A soft rubber finger curls under air pressure only if one side cannot grow longer. This part lies in the finger's silicone sole, flush with its lower face, and stops that growth; the sole is 26 mm wide, runs 91.2 mm along its lower face from the socket's mouth and ends in a 13 mm radius. Air at up to 55 kPa acts on chamber walls of 16.4 × 13.2 mm and pulls the part lengthwise, while the finger bends again and again between straight and a 45 mm radius. The silicone is cast round it and must hold to it. With two fingers to a hand, twenty are needed each year.

The part must be stiff in tension and limp in bending, and rubber must key into it. Woven fabric does all three, with its warp along the finger. The pull is 0.055 MPa × 216 mm² = 12 N, or about 0.7 N per millimetre of an 18 mm width.

I cut it flat from 0.5 mm cloth, and it takes the sole's curve when it is laid in the mould. At 18 mm wide it spans more than the chambers and leaves 4 mm of plain rubber at each edge, so the sole stays closed round it.

It starts 2 mm from the socket's mouth and ends 9 mm before the tip, which makes it 80.2 mm long on its lower face. The flat cloth is cut 80.4 mm long, the length at mid-thickness. All four corners are rounded to 3 mm, so no sharp point works into the rubber as the finger bends. With only the tip's two rounded, the square ones at the socket could still cut into it.

The part in build123d (millimetres):

```python
"""Strain limiter, in its place in the hand.

The origin lies on the hand's axis, 30.5 mm beside and 31 mm above the socket's mouth.
s runs from that mouth along the finger's gripping face, t from that face toward the ribs.
A 1.5 mm skin covers the sole, whose lower face is therefore at t = 1.5.
"""

import math
from build123d import *

SPLAY, CURL = 20, 32
MOUTH = (30.5, -31)
STRAIGHT, R_UPPER, R_LOWER, TIP_RUN = 17, 85, 45, 18
KNEE_1 = STRAIGHT + R_UPPER * math.radians(SPLAY)
KNEE_2 = KNEE_1 + R_LOWER * math.radians(CURL)
FINGER_END = KNEE_2 + TIP_RUN
SKIN_T = 1.5
SOLE_T = 6
LIMITER_W, LIMITER_T, LIMITER_FROM, LIMITER_TO = 18, 0.5, 2, FINGER_END - 9


def lean(s):
    """Degrees by which the finger points outward at s."""
    return SPLAY - math.degrees(min(max(s - STRAIGHT, 0), KNEE_1 - STRAIGHT) / R_UPPER + min(max(s - KNEE_1, 0), KNEE_2 - KNEE_1) / R_LOWER)


def spine(s, t=0):
    """x and z of a point of the finger: a straight, two arcs and a straight."""
    root, knee, here = (math.radians(a) for a in (SPLAY, lean(min(s, KNEE_1)), lean(s)))
    first, last = min(s, STRAIGHT), max(s - KNEE_2, 0)
    x = MOUTH[0] + first * math.sin(root) + R_UPPER * (math.cos(knee) - math.cos(root)) + R_LOWER * (math.cos(here) - math.cos(knee))
    z = MOUTH[1] - first * math.cos(root) + R_UPPER * (math.sin(knee) - math.sin(root)) + R_LOWER * (math.sin(here) - math.sin(knee))
    return x + last * math.sin(here) + t * math.cos(here), z - last * math.cos(here) + t * math.sin(here)


def station(s, t=0, y=0):
    """The finger's frame at s: x toward the ribs, z toward the root."""
    x, z = spine(s, t)
    return Pos(x, y, z) * Rot(0, -lean(s), 0)


def across(s, t=0, y=0):
    """The same place, with z toward the ribs and y toward the root."""
    return station(s, t, y) * Plane.YZ.location


def band(s0, s1, t0, t1):
    """Side view of a layer of the finger."""
    cuts = [s0, *(s for s in (STRAIGHT, KNEE_1, KNEE_2) if s0 < s < s1), s1]
    with BuildSketch(Plane.XZ) as sketch:
        with BuildLine():
            for t in (t0, t1):
                for a, b in zip(cuts, cuts[1:]):
                    if lean(a) - lean(b) < 1e-6:
                        Line(spine(a, t), spine(b, t))
                    else:
                        ThreePointArc(spine(a, t), spine((a + b) / 2, t), spine(b, t))
            for s in (s0, s1):
                Line(spine(s, t0), spine(s, t1))
        make_face()
    return sketch.sketch


def end_corners(s, width, radius, turn=0):
    """What rounding takes off a layer that ends at s; turn: 180 for one that starts there."""
    with BuildSketch(across(s) * Rot(0, 0, turn)) as sketch:
        with Locations((0, (radius - 1) / 2)):
            Rectangle(width + 2, radius + 1)
        with Locations((0, 2 * radius)):
            if 2 * radius < width:
                RectangleRounded(width, 4 * radius, radius, mode=Mode.SUBTRACT)
            else:
                SlotOverall(4 * radius, width, rotation=90, mode=Mode.SUBTRACT)
    return sketch.sketch


LIMITER = (LIMITER_FROM, LIMITER_TO, SKIN_T, LIMITER_T, LIMITER_W, 3)  # from, to, t, thickness, width, end radius


def film(s0, s1, t, thickness, width, radius):
    with BuildPart() as layer:
        extrude(band(s0, s1, t, t + thickness), width / 2, both=True)
        if radius:
            extrude(end_corners(s0, width, radius, 180), SOLE_T, mode=Mode.SUBTRACT)
            extrude(end_corners(s1, width, radius), SOLE_T, mode=Mode.SUBTRACT)
    return layer.part


result = film(*LIMITER)
```
